- Replaceable liner for the upper part of one side wall in a jaw crusher's chamber. Hard rock slides and knocks along it; it carries no direct crushing force.
- Datum: the front wall's inner face, and the top edge of the liner below.
- The side plate has two 33 mm holes: 345 mm from the wall and 854 mm up, and 576 mm from the wall and 212 mm up.
- A welded stop bar faces the wall from 848 mm away. It leans back 22° from upright and ends 424 mm up.
- The crushing plates' edges run 65 mm off the side plate.
- The chamber's mouth is about 1,050 mm up. Above it, the feed lip reaches 108 mm from the wall, from 1,202 mm up, with its end 45 mm off the side plate. The liner must lift out past it.
- Lifting tool: hammer-head key for a 100 x 36 mm slot.
- Changed on site without welding; 20 a year.

Sliding rock calls for a hard face, so I mill and drill this liner from 450 HB wear plate, which needs no hardening afterwards. At 60 mm thick it leaves 5 mm beside the crushing plates.

The plate narrows downward, so it wedges between front wall and stop bar. Rock dragging on it seats it tighter, and the bolts are spared the shear. Only four raised pads, 120 mm long and 6 mm high, touch wall and bar, so only these need fitting.

Two M30 square-head bolts sit in 49 mm square pockets, which stop them turning. The pockets are 28 mm deep: an 18.7 mm head lies 9.3 mm below the new face, with 32 mm of plate under it.

The liner weighs about 510 kg, so the lifting slot lies above its centre of mass, and the key turns in a 120 mm pocket in the back. The front top corner is clipped by 120 mm; a square corner would catch the feed lip on the way out.

CAD program (build123d, mm):

```python
"""Far upper cheek. The front wall's inner face is x = 567.4, the top edge of the liner below is y = 948 with y upward, and the back lies on z = 0."""

from collections import namedtuple
from math import atan2, cos, degrees, radians, sin, tan
from build123d import *

Point = namedtuple("Point", "u v")
Oblong = namedtuple("Oblong", "length width")
SIDE_T = 88.9
WALL_T = 152.4
SIDES = FAR, NEAR = 1, -1
FOOT_T = SIDE_T
FRONT_X = 415
RECESS_DEPTH = 25
LIFT_SLOT = Oblong(100, 36)
LIFT_POCKET_D = 120
FRONT_BACK = FRONT_X + WALL_T
HEAD_PLAY = 3
HEAD_POCKET_R = 7
CHEEK_T, CHEEK_TOP, CHEEK_NOSE, CHEEK_R = 60, 2000, 1836, 65
CHEEK_SPLIT, CHEEK_HEEL, CHEEK_POCKET, CHEEK_CLIP = 950, 1060, 28, 120
PAD_H = 6
PAD_L = 120
PAD_R = 20
UPPER_PAD_ZS = (1040, 1280)
CHEEK_X = FRONT_BACK + PAD_H
UPPER_CHEEK_LIFT = (1100, 1850)
UPPER_CHEEK_BOLTS = ((912, 1802), (1143, 1160))
METRIC = {
    6: (10, 4, 5.2, 3.2, 6.4, 12, 1.6, 6.6),
    8: (13, 5.3, 6.8, 4, 8.4, 16, 1.6, 9),
    12: (18, 7.5, 10.8, 6, 13, 24, 2.5, 13.5),
    16: (24, 10, 14.8, 8, 17, 30, 3, 17.5),
    20: (30, 12.5, 18, 10, 21, 37, 3, 22),
    24: (36, 15, 21.5, 12, 25, 44, 4, 26),
    30: (46, 18.7, 25.6, 15, 31, 56, 4, 33),
    36: (55, 22.5, 31, 18, 37, 66, 5, 39),
    48: (75, 30, 38, 24, 52, 92, 8, 52),
}
FLATS, HEAD_H, NUT_H, THIN_H, WASHER_BORE, WASHER_D, WASHER_T, CLEAR = ({d: row[k] for d, row in METRIC.items()} for k in range(8))
X, Y, Z = Vector(1, 0, 0), Vector(0, 1, 0), Vector(0, 0, 1)
ON_FLOOR = (Align.CENTER, Align.CENTER, Align.MIN)


def slanted(origin, angle, u, v=0):
    """The point u along and v across a line that leaves origin at angle."""
    c, s = cos(radians(angle)), sin(radians(angle))
    return Point(origin[0] + u * c - v * s, origin[1] + u * s + v * c)


CHEEK_LEAN = degrees(atan2(CHEEK_NOSE - CHEEK_HEEL, CHEEK_TOP - FOOT_T))


def outline(corners, plane=Plane.XY):
    """A closed sketch through corners (u, v) or (u, v, radius)."""
    with BuildSketch(plane) as sketch:
        Polygon(*[c[:2] for c in corners], align=None)
        for u, v, radius in (c for c in corners if len(c) == 3):
            fillet(sketch.vertices().sort_by_distance((u, v, 0))[0], radius)
    return sketch.sketch


def facing(point, way):
    """A place at point whose z points along way."""
    return Location(Plane(point, x_dir=Y if abs(way.Y) < 0.5 else X, z_dir=way))


def drill(places, way, d, depth):
    """Holes in the piece being built, from each place along way."""
    with Locations(*[facing(p, way) for p in places]):
        Cylinder(d / 2, depth, align=ON_FLOOR, mode=Mode.SUBTRACT)


def cut_head_pockets(places, z, d, depth):
    """Square pockets under the face at z, which keep the bolts' heads from turning, and the bolts' holes."""
    with Locations(*[(*p, z) for p in places]):
        add(head_room(d, depth), mode=Mode.SUBTRACT)
        Hole(CLEAR[d] / 2)


def head_room(d, depth):
    with BuildPart() as room:
        with BuildSketch():
            RectangleRounded(FLATS[d] + HEAD_PLAY, FLATS[d] + HEAD_PLAY, HEAD_POCKET_R)
        extrude(amount=-depth)
    return room.part


def cheek_edge(z, off=0):
    """A point of the cheek plates' rear edge, or so far off it."""
    return slanted((CHEEK_HEEL + (z - FOOT_T) * tan(radians(CHEEK_LEAN)), z), -CHEEK_LEAN, off)


def cheek_outline(corners, pad_zs):
    """A cheek plate's corners, with the fitting pads on its rear and its front edge"""
    pad = both_ends([(PAD_H, PAD_L / 2), (0, PAD_L / 2 + 2 * PAD_H, PAD_R)])
    rear, front = ([(*slanted(at, angle, u, v), *r) for at in places for u, v, *r in pad]
                   for places, angle in (([cheek_edge(z) for z in pad_zs], -CHEEK_LEAN), ([(CHEEK_X, z) for z in pad_zs[::-1]], 180)))
    return corners[:2] + rear + corners[2:] + front


def handed(points, side):
    return [(side * u, *rest) for u, *rest in points]


UPPER_CHEEK = [(CHEEK_X, CHEEK_SPLIT + 2, 10), (*cheek_edge(CHEEK_SPLIT + 2), 10), (*cheek_edge(CHEEK_TOP), CHEEK_R),
               (CHEEK_X + CHEEK_CLIP, CHEEK_TOP, 10), (CHEEK_X, CHEEK_TOP - CHEEK_CLIP, 10)]  # the clipped corner passes the feed lip


def both_ends(half):
    return [(r, -z, *radius) for r, z, *radius in half[::-1]] + half


corners = UPPER_CHEEK
bolts = UPPER_CHEEK_BOLTS
pad_zs = UPPER_PAD_ZS
lift_at = UPPER_CHEEK_LIFT
side = FAR

lift_at, *bolts = handed([lift_at, *bolts], side)
with BuildPart() as plate:
    extrude(outline(handed(cheek_outline(corners, pad_zs), side)), CHEEK_T, dir=Z)
    cut_head_pockets(bolts, CHEEK_T, 30, CHEEK_POCKET)
    with BuildSketch(), Locations(lift_at):  # over its centre of mass; the lifting key turns in a pocket of its back
        SlotOverall(*LIFT_SLOT, rotation=90)
    extrude(amount=CHEEK_T, mode=Mode.SUBTRACT)
    drill([(*lift_at, 0)], Z, LIFT_POCKET_D, RECESS_DEPTH)

result = plate.part
```
